A toy gecko needs its right hind leg: thigh, knee, shin and a foot with five toes, as seen from above. It mimes walking and carries no weight. Datum: the pivot of its cross bar, x outward, y toward the tail, z 0 at the bar's underside, mm.

- Bar: 3.2 wide, 4 high, arriving along x at y −3. It ends in a hub 6 across at (17.5, −3), with a socket 3.6 across whose floor is at z 1.8.
- Screw 1.7 x 7 from below; 5.8 of it reaches past that floor.
- The leg must not turn on the hub.
- The wall is at z −3; nothing may reach below z 0.
- Foot centre near (51, 21).
- The bar swings 24 degrees each way, and gives way at 45 N·mm.
- Falls of 1 m on a hard floor, toes first.
- 100,000 a year.

Toes that hit the floor first should bend and come back, so I use polypropylene. The leg is one moulding, cored from below, which keeps it light. Beside their raised plates, thigh and shin are 0.75 mm thick at roof and rim, but about 1.8 mm at their widest line, since the core draws straight down inside a bulging limb. The plates add 0.4 mm, which makes about 2.2 mm at that line, and the foot's knuckles are solid, up to 2.4 mm. Sink marks must be expected there, and over the 1 mm ribs at the root. The open side faces the wall, where nobody sees it.

A 3.5 mm boss plugs into the bar's socket and takes the side loads. Its hole gives the screw about 4 mm of full thread. Four 1 mm ribs join the boss to the shell of the thigh and stand on the hub, and the longest runs out along the limb, where the bending is. A notch 3.3 mm wide fits over the bar and stops the leg from turning.

The toes are spaced 45 degrees apart, each with a round pad and a bead at its tip. Their undersides are cut off at z 0, so they stay 3 mm off the wall. The knee's slotted disc and the shin plates are decoration.

CAD program (build123d, mm):

```python
"""Rear right leg. The origin is on the pivot of its bar, but outward is -x, and the bar's underside (the brief's z 0) is at z 3, so that the wall is at z 0."""

import functools
import math
from build123d import *

RIB = 1.0
DRAFT = 1.0
LONG_SCREW_L = 7
PILOT_D = 1.35
PILOT_DEPTH = 4.4
BOSS_D = 3.5
LUG_T = 1.2
SOLE_Z = 3  # underside of the leg and of its bar
LIMB_Z, TOE_Z, LEG_WALL = 6.4, 4.6, 0.75  # widest lines; wall
LEG_ROOT = (17.5, -3)
FRONT_LEG = dict(bend=(33.8, 7), disc=(33.8, 7), wrist=(60.4, -5.3), foot=-41, size=1.05,
                 upper=[(0, 5.5, 12), (5, 6.1, 13.1), (10, 6, 13.4), (14, 5.2, 12.7), (17.5, 3.8, 11.1)],
                 lower=[(2, 3.9, 11.3), (6, 5.5, 13.3), (11, 5.9, 13.7), (18, 5.3, 12.7), (25, 4.1, 10.9)])
REAR_LEG = dict(bend=(34.4, -8.8), disc=(32.4, -6.3), wrist=(51.2, 21.3), foot=33, size=0.95,
                upper=[(0, 5.4, 11.8), (6, 6.1, 12.6), (12, 6.3, 12.8), (18, 5.8, 12.3)],
                lower=[(0, 5.9, 12.4), (10, 6.3, 13), (21, 5.4, 12.2), (31, 4, 10.6)])
ARMOUR_H, ELBOW_D, ELBOW_Z, KNEE_D, WRIST_D, WRIST_Z = 0.4, 11, 14.4, 13.4, 13.8, 11.8
TOE_LENGTHS, TOE_SPREAD, BEAD_D, PAD_D = [19, 20, 22, 20.4, 19.2], 45, 3.8, 6.6
SHIN_GROOVES, SHIN_RIDGE = [13, 18.5, 23], [(6, 2.2), (28.6, 1.5), (28.6, 2.7), (6, 3.9)]
BAR_W = 3.2
BAR_T = 4
SOCKET_Z = 4.8
BAR_Z = SOLE_Z + BAR_T
SHORT_RIB, LONG_RIB = [(0, BAR_Z), (4.6, BAR_Z), (4.2, 9.3), (2.7, 10.9), (0, 11.3)], (3.2, 8)  # in a leg's root: a side view; lengths at foot and roof


def slope(degrees):
    return math.tan(math.radians(degrees))


def polar(r, degrees, origin=(0, 0)):
    return origin[0] + r * math.cos(math.radians(degrees)), origin[1] + r * math.sin(math.radians(degrees))


def between(rows, at):
    """The row at a place between the given ones."""
    a, b = next(((a, b) for a, b in zip(rows, rows[1:]) if at <= b[0]), rows[-2:])
    return [u + (v - u) * (at - a[0]) / (b[0] - a[0]) for u, v in zip(a, b)]


def grown(points, by):
    """A polygon with its sides moved outward; by is one distance, or one for each side."""
    corners = [Vector(*p) for p in points]
    sides = [(b - a).normalized() for a, b in zip(corners, corners[1:] + corners[:1])]
    way = math.copysign(1, sum(a.cross(b).Z for a, b in zip(corners, corners[1:] + corners[:1])))
    by = by if isinstance(by, list) else [by] * len(points)
    moved = []
    for k, corner in enumerate(corners):
        a, b, turn = sides[k - 1], sides[k], sides[k - 1].cross(sides[k]).Z
        shift = (a * by[k] - b * by[k - 1]) / turn if abs(turn) > 1e-6 else Vector(b.Y, -b.X) * by[k]
        moved.append(tuple(corner + shift * way)[:2])
    return moved


def stacked(points, levels):
    """A polygon carried through levels of (z, how far grown)."""
    return Solid.make_loft([Wire.make_polygon([(*p, z) for p in grown(points, by)]) for z, by in levels], ruled=True)


def drafted(points, z0, z1, by=0.0, draft=DRAFT):
    """A polygon at z0 that narrows toward z1."""
    return stacked(points, [(z0, by), (z1, by - abs(z1 - z0) * slope(draft))])


def block(x0, x1, y0, y1, z0, z1, draft=DRAFT):
    return drafted([(x0, y0), (x1, y0), (x1, y1), (x0, y1)], z0, z1, draft=draft)


def across(profile, x0=-100, x1=100):
    """A (y, z) profile drawn along x."""
    return Solid.extrude(Face(Wire.make_polygon([(x0, *p) for p in profile])), (x1 - x0, 0, 0))


def turned(profile, at=(0, 0)):
    """An (r, z) profile turned about an upright axis."""
    return Solid.revolve(Face(Wire.make_polygon([(r, 0, z) for r, z in profile])), 360, Axis.Z).moved(Location((*at, 0), 37))


def peg(d, z0, z1, at=(0, 0), draft=DRAFT, lead=0.0):
    """A round boss or core pin, d across at z0 and widening toward z1; lead chamfers the end at z0 (negative: flares it)."""
    step = math.copysign(abs(lead), z1 - z0)
    end = [(d / 2 - lead, z0), (d / 2, z0 + step)] if lead else [(d / 2, z0)]
    return turned([(0, z0), *end, (d / 2 + abs(z1 - z0) * slope(draft), z1), (0, z1)], at)


def pilot(z, way, at, depth=PILOT_DEPTH):
    """The cored hole for a tapping screw that enters at z."""
    return peg(PILOT_D, z, z + way * depth, at, -0.55, -0.2)


def upright(wire, z0, z1):
    return Solid.extrude(Face(wire), (0, 0, z1 - z0)).moved(Location((0, 0, z0)))


def outline(points):
    return Wire.make_polygon([(*p, 0) for p in points])


def along(a, b):
    return Location((*a, 0), math.degrees(math.atan2(b[1] - a[1], b[0] - a[0])))


def limb(rows, mid, by=0.0):
    """An oval limb along x, widest at the height mid."""
    return Solid.make_loft([Wire([Edge.make_ellipse(top - mid + by, half + by + 0.001, Plane((x, 0, mid), (0, 0, -1), (1, 0, 0)))]) for x, half, top in rows])


def limb_room(rows, mid, x0, x1):
    """What is cored out of a limb from below, between x0 and x1."""
    wires = []
    for k in range(5):
        x, half, top = between(rows, x0 + (x1 - x0) * k / 4)
        w, top = half * math.sqrt(1 - ((mid - SOLE_Z) / (top - mid)) ** 2) - LEG_WALL, top - LEG_WALL
        lean, spring = (0.2, 0, 0, 0, -0.2)[k], top - w + 0.17
        a, b, c, d = Vector(x - lean, w + 0.03, SOLE_Z - 1), Vector(x, w - 0.14, spring), Vector(x, 0.14 - w, spring), Vector(x - lean, -w - 0.03, SOLE_Z - 1)
        peak = Vector(x + lean * (top - spring) / (spring - SOLE_Z + 1), 0, top)
        wires.append(Wire([Edge.make_line(a, b), Edge.make_three_point_arc(b, peak, c), Edge.make_line(c, d), Edge.make_line(d, a)]))
    return Solid.make_loft(wires)


def armour(rows, plan, lift=ARMOUR_H):
    """A plate that lies on a limb within a plan."""
    return (limb(rows, LIMB_Z, lift) & stacked(plan, [(0, -0.4), (LIMB_Z, 0), (16, -0.6)])).solid()


def toe_rows(length, size):
    return [(4, 2.3 * size, 8.6), (8, 2.4 * size, 8.6), (length - 8, 3.15 * size, 8.9), (length - 4.2, 3.7 * size, 9), (length - 0.6, 2.8 * size, 7.7)]


def toe(length, size):
    """A club with a pad and a bead at its tip, and a tab at its root."""
    club = limb(toe_rows(length, size), TOE_Z) - across([(length - 0.4, 0), (length - 0.9, TOE_Z), (length - 2.3, 10), (30, 10), (30, 0)], -5, 5).rotate(Axis.Z, -90)
    r = PAD_D * size / 2
    rim = [Edge.make_three_point_arc((r - 1.8, 0, SOLE_Z - 0.4), (r, 0, TOE_Z), (r - 0.9, 0, 5.8)), *Wire.make_polygon([(r - 0.9, 0, 5.8), (0, 0, 5.8), (0, 0, SOLE_Z - 0.4), (r - 1.8, 0, SOLE_Z - 0.4)], close=False).edges()]
    pad = Solid.revolve(Face(Wire(rim)), 360, Axis.Z).moved(Location((length - 0.3, 0, 0), 180))
    bead = Solid.make_sphere(BEAD_D * size / 2, angle1=-30).moved(Location((length - 0.2, 0, 5.7), 180))
    tab = drafted([(5, -1), (11, -0.9), (11, 0.9), (5, 1)], 8.1, 9, draft=12)
    return club + pad + bead + tab


def foot(size):
    r = WRIST_D * size / 2
    whole = turned([(0, 2), (r - 0.6, 2), (r, TOE_Z), (r, LIMB_Z), (r - 0.1, WRIST_Z - 1.4), (r - 1.3, WRIST_Z), (0, WRIST_Z)])
    whole += peg(1.15 * r, WRIST_Z + 0.8, WRIST_Z - 0.2, (-1.1, 0), 20)
    for half, y0, y1 in ((1.35, -3, 3), (1.75, -4.2, -2.5), (1.75, 2.5, 4.2)):
        a, b = Vector(3 - half, y0 * size, WRIST_Z - 0.1), Vector(3 + half, y0 * size, WRIST_Z - 0.1)
        down = Vector(0, 0, -1.7)
        roll = Wire([Edge.make_three_point_arc(a, (a + b) / 2 + Vector(0, 0, half), b), *Wire.make_polygon([b, b + down, a + down, a], close=False).edges()])
        whole += Solid.extrude(Face(roll), (0, (y1 - y0) * size, 0))
    return whole + [toe(length * size, size).rotate(Axis.Z, (2 - k) * TOE_SPREAD) for k, length in enumerate(TOE_LENGTHS)]


def foot_rooms(size):
    r = WRIST_D * size / 2 - 1.1
    grooves = [limb_room(toe_rows(length * size, size), TOE_Z, r + 1.6, length * size - 1.9).rotate(Axis.Z, (2 - k) * TOE_SPREAD) for k, length in enumerate(TOE_LENGTHS)]
    pad = PAD_D * size / 2 - 1.35
    pads = [turned([(0, 2), (pad + 0.05, 2), (pad, TOE_Z), (0.9, 5.7), (0.5, 6.5), (0, 6.6)], polar(length * size - 0.3, (2 - k) * TOE_SPREAD)) for k, length in enumerate(TOE_LENGTHS)]
    cap = peg(WRIST_D * size / 2 - 0.3, WRIST_Z, WRIST_Z - 1, (-1.1, 0), 20)
    return [turned([(0, 2), (r + 0.03, 2), (r - 0.1, WRIST_Z - 1.4), (r - 0.65, WRIST_Z - LEG_WALL), (0, WRIST_Z - LEG_WALL)]) + [cap, *grooves, *pads]]


def elbow(at):
    """The post at an elbow or knee, with a ring and a slotted disc on top."""
    r = ELBOW_D / 2
    post = turned([(0, 2), (r - 0.8, 2), (r, LIMB_Z), (r - 0.12, ELBOW_Z - 0.3), (r - 0.4, ELBOW_Z), (r - 1.2, ELBOW_Z), (r - 1.4, ELBOW_Z - 0.5),
                   (r - 1.9, ELBOW_Z - 0.5), (r - 2.1, ELBOW_Z - 0.1), (0, ELBOW_Z - 0.1)])
    return (post - drafted([(-3.5, -0.35), (3.5, -0.35), (3.5, 0.35), (-3.5, 0.35)], ELBOW_Z, ELBOW_Z - 0.45, draft=15)).moved(Location((*at, 0), 10))


def ball(at, r):
    """A round end for a limb."""
    return Solid.make_sphere(r, angle1=-60).moved(Location((*at, LIMB_Z)))


def root_r(leg):
    return leg["upper"][0][2] - LIMB_Z + 0.15


def root_ribs(rows):
    """Four ribs from the screw boss into the wall; the long one runs along the limb's roof."""
    foot, reach = LONG_RIB
    roof = lambda x, depth: (x, between(rows, x)[2] - depth)
    long_rib = [(0, BAR_Z), (foot, BAR_Z), roof(reach, LEG_WALL + 0.2), *[roof(x, LEG_WALL / 2) for x in (reach, reach / 2, 0)]]
    thickness = block(-1, reach + 1, -RIB / 2, RIB / 2, BAR_Z, ELBOW_Z, -0.6)
    return [(upright(outline(side), -1, 1).moved(Plane.XZ.location) & thickness).rotate(Axis.Z, 90 * k) for k, side in enumerate([long_rib] + 3 * [SHORT_RIB])]


def foot_place(leg):
    return Location((*leg["wrist"], 0), leg["foot"])


@functools.cache
def left_leg(front):
    leg = FRONT_LEG if front else REAR_LEG
    upper, lower, first, second = leg["upper"], leg["lower"], along(LEG_ROOT, leg["bend"]), along(leg["bend"], leg["wrist"])
    with BuildPart() as part:
        add([limb(upper, LIMB_Z).moved(first), limb(lower, LIMB_Z).moved(second)])
        add(ball((0, 0), root_r(leg)).moved(first))
        if front:
            add(armour(upper, [(1, -9), (10, -9), (10, -1.6), (6.4, -1.6), (6.4, 1.6), (12.4, 1.6), (12.4, 9), (1, 9), (1, 3), (3.6, 1.4), (3.6, -1.4), (1, -3)], 0.6).moved(first))
            add(armour(lower, [(7, -9), (24, -9), (24, -1), (13.4, -1), (11, 2.6), (11, 9), (7, 9), (5.8, 0)]).moved(second))
        else:
            add(ball(leg["bend"], KNEE_D / 2))
            add(armour(upper, [(4, -9), (11, -9), (11, 9), (7, 9), (7, 0), (4, -2)]).moved(first))
            edges = [6.5, *SHIN_GROOVES, 28]
            add([armour(lower, [(x0 + 0.4, -9), (x1 - 0.4, -9), (x1 - 0.4, 1), (x0 + 0.4, 1.4)]).moved(second) for x0, x1 in zip(edges, edges[1:])])
            add(armour(lower, SHIN_RIDGE, 0.55).moved(second))
        add(elbow(leg["disc"]))
        add(foot(leg["size"]).moved(foot_place(leg)))
        add(Solid.make_box(200, 200, 10, Plane((-50, -100, SOLE_Z - 10))), mode=Mode.SUBTRACT)
        # Cored from below
        add(limb_room(upper, LIMB_Z, 0, upper[-1][0] - 1).moved(first), mode=Mode.SUBTRACT)
        add(limb_room(lower, LIMB_Z, lower[0][0] + 1.2, lower[-1][0] - 3).moved(second), mode=Mode.SUBTRACT)
        add([room.moved(foot_place(leg)) for room in foot_rooms(leg["size"])], mode=Mode.SUBTRACT)
        add(turned([(0, 2), (4, 2), (3.75, 9.3), (2.4, 10.7), (0, 11.2)], LEG_ROOT), mode=Mode.SUBTRACT)
        add(peg(ELBOW_D - 3.3, ELBOW_Z - 1.3, 2, leg["disc"], 1.5), mode=Mode.SUBTRACT)
        if not front:
            add(turned([(0, 2), (5.1, 2), (4.85, 9.6), (2.8, 11.7), (0, 12.3)], leg["bend"]), mode=Mode.SUBTRACT)
        # The notch that keys it on its bar, and the screw boss, which plugs into the bar's hub while its ribs stand on it
        with Locations((LEG_ROOT[0] - 4, LEG_ROOT[1], SOLE_Z)):
            Box(8, BAR_W + 0.1, 2 * BAR_T, mode=Mode.SUBTRACT)
        add([peg(BOSS_D, SOCKET_Z, 11.35, LEG_ROOT, lead=0.2), *[rib.moved(first) for rib in root_ribs(upper)]])
        add(pilot(SOCKET_Z, 1, LEG_ROOT, LONG_SCREW_L - LUG_T + 0.5), mode=Mode.SUBTRACT)
    return part.part


front = False

with BuildPart() as part:
    add(mirror(left_leg(front), Plane.YZ, mode=Mode.PRIVATE))

result = part.part
```
